A shaft-mounted gearbox is kept from turning by a lug that floats between two rubber discs. One M12 bolt holds the stack to the frame. This spacer lets the bolt be tight while the rubbers stay soft.

Stack from the frame's pad upward, all on the bolt's axis:
- a rubber, 50 mm outside, 18 mm bore, 16 mm thick when free;
- the lug, 30 mm thick, with a 24 mm hole;
- a second, identical rubber;
- a steel washer with a 13.5 mm hole.

Requirements:
- Each rubber is to be squeezed by 10 to 15 %.
- The lug must never touch the spacer in normal running.
- Bolt preload is 20 kN; the lug pulls with up to 9.1 kN.
- Dusty, unheated hall. 24 pieces a year.

The length sets the squeeze. Two rubbers at 14 mm and a 30 mm lug make 58 mm, which presses each rubber by 12.5 %, in the middle of the allowed range. The fitter tightens the bolt until the washer meets the end, which sets the squeeze, and then on to 48 Nm and no further, which gives the preload.

The outside is 18 mm, so the rubbers centre on it. The lug's 24 mm hole then has 3 mm of room all round. A 2.5 mm wall leaves a 13 mm bore, free of the M12 bolt.

The ring has an area of 122 mm², so 20 kN of preload gives 164 MPa. S235 carries that, but the full preload of a high-strength M12 bolt would crush it, and the tightening torque must be stated: 0.2 × 20 kN × 12 mm = 48 Nm, with the zinc-plated thread dry. The lug's 9.1 kN stays below half the preload, so the joint does not open.

It is sawn square from round tube, and zinc plated against damp.

CAD program (CadQuery, mm):

```python
"""Torque sleeve. The torque bolt is drawn tight on it, which sets the rubbers' squeeze."""

import cadquery as cq

TORQUE_LUG = 30
TORQUE_SLEEVE_D = 18
TORQUE_SLEEVE_WALL = 2.5
RUBBER_FIT = 14
TORQUE_SLEEVE_L = TORQUE_LUG + 2 * RUBBER_FIT

result = (
    cq.Workplane("XY")
    .circle(TORQUE_SLEEVE_D / 2)
    .circle(TORQUE_SLEEVE_D / 2 - TORQUE_SLEEVE_WALL)
    .extrude(TORQUE_SLEEVE_L)
)
```
